- Top of a brushless motor's rotor. It joins shaft, magnet ring and propeller, and should let air reach the copper below. 20,000 a year.
- Datum: motor axis, z up from the motor's seat.
- Shaft: 2.02 mm press seat from z = 9 to 11.3, above a collar.
- Propeller: sits at z = 11.3. Two M2 screws, 2.5 mm either side of the axis, reach down to z = 9.
- Steel ring: 18 mm outside, 16.6 mm bore, top edge at z = 8.6.
- Twelve magnets, 3.2 mm wide, are glued evenly round the ring's bore, tops at z = 7.6.
- Still parts below: coils up to z = 8.6 within 6.2 mm radius; stator 14 mm across up to z = 7.65.
- Turns at 40,000 rpm with 4 N of lift and 30 mN m of torque.

At 40,000 rpm the seats for shaft and ring must share one axis, so I turn the part from 7075-T6 and then mill the openings. The hub is 2.3 mm deep, which gives the propeller screws thread all the way. Its underside at z = 9 clears the coils by 0.4 mm.

A 16.66 mm spigot presses into the ring by 0.06 mm, up to a rim that sets its height. Below the spigot stand twelve short teeth, 0.8 mm high. They space the magnets with 0.06 mm of play, so gluing needs no separate jig for the spacing.

Between hub and rim I leave ten spokes, 0.7 mm wide, with open windows over the copper. The top is a cone, so the spokes grow from about 1 mm high near the rim to 1.9 mm at the hub. Torque asks little of them: 30 mN m at 6 mm radius is 0.5 N a spoke.

CAD program (CadQuery, mm):

```python
"""Bell."""

import math
import cadquery as cq

M2 = 2
BEARING_D = 2
LEAD_IN = 0.15
POLES = 12
MAGNET_W = 3.2
MAGNET_PLAY = 0.06
COMB_H = 0.8
BELL_D, RING_BORE, RING_Z, RING_H, RING_PRESS = 18, 16.6, 3.2, 5.4, 0.06
SPIGOT_H, RIM_H, RIM_W, RECESS_D, RECESS_CHAMFER, HUB_Z, HUB_D, HUB_STEP, BELL_TOP = 1, 0.6, 0.5, 15, 0.7, 9, 8.6, 0.4, 11.3
SPOKES, SPOKE_W, WINDOW_FROM, WINDOW_TO, WINDOW_R = 10, 0.7, 4.4, 7.9, 0.8
PROP_SCREWS = 5


def turned(profile):
    """The half section through (radius, z), ready to revolve."""
    return cq.Workplane("XZ").polyline(profile).close()


RIM_Z = RING_Z + RING_H
SPIGOT_Z, WINDOW_FLOOR = RIM_Z - SPIGOT_H, HUB_Z - RECESS_CHAMFER - 0.1
COMB_Z, COMB_D = SPIGOT_Z - COMB_H, RING_BORE - 2 * LEAD_IN  # the comb's teeth stand between the magnets
CONE_FOOT, CONE_TOP = (BELL_D / 2 - RIM_W, RIM_Z + RIM_H + RIM_W / 2), (HUB_D / 2, BELL_TOP - HUB_STEP)


def bell_window():
    half = math.pi / SPOKES
    apex = SPOKE_W / 2 / math.sin(half)
    inner_y = (WINDOW_FROM - apex) * math.tan(half)
    outer = half - math.asin(SPOKE_W / 2 / WINDOW_TO)
    outer_x, outer_y = WINDOW_TO * math.cos(outer), WINDOW_TO * math.sin(outer)
    return (
        cq.Workplane("XY", origin=(0, 0, WINDOW_FLOOR))
        .moveTo(WINDOW_FROM, -inner_y)
        .lineTo(outer_x, -outer_y)
        .threePointArc((WINDOW_TO, 0), (outer_x, outer_y))
        .lineTo(WINDOW_FROM, inner_y)
        .close()
        .extrude(BELL_TOP)
        .edges("|Z")
        .fillet(WINDOW_R)
    )


spigot, bore = (RING_BORE + RING_PRESS) / 2, BEARING_D / 2
bell = turned([
    (bore, HUB_Z + LEAD_IN), (bore + LEAD_IN, HUB_Z), (RECESS_D / 2 - RECESS_CHAMFER, HUB_Z), (RECESS_D / 2, HUB_Z - RECESS_CHAMFER), (RECESS_D / 2, COMB_Z),
    (COMB_D / 2, COMB_Z), (COMB_D / 2, SPIGOT_Z), (spigot, SPIGOT_Z + LEAD_IN), (spigot, RIM_Z), (BELL_D / 2, RIM_Z), (BELL_D / 2, RIM_Z + RIM_H),
    CONE_FOOT, CONE_TOP, (HUB_D / 2, BELL_TOP), (bore, BELL_TOP),
]).revolve(360, (0, 0, 0), (0, 1, 0))

magnet_gaps = (
    cq.Workplane("XY", origin=(0, 0, SPIGOT_Z))
    .polarArray(RECESS_D / 2, 0, 360, POLES)
    .rect(2, MAGNET_W + MAGNET_PLAY)
    .extrude(-COMB_H)
)
windows = cq.Workplane("XY").polarArray(0, 0, 360, SPOKES).eachpoint(bell_window().val())
screw_holes = (
    cq.Workplane("XY", origin=(0, 0, WINDOW_FLOOR))
    .polarArray(PROP_SCREWS / 2, 90, 360, 2)
    .circle(M2 / 2)
    .extrude(BELL_TOP)
)

result = bell.cut(magnet_gaps).cut(windows).cut(screw_holes)
```
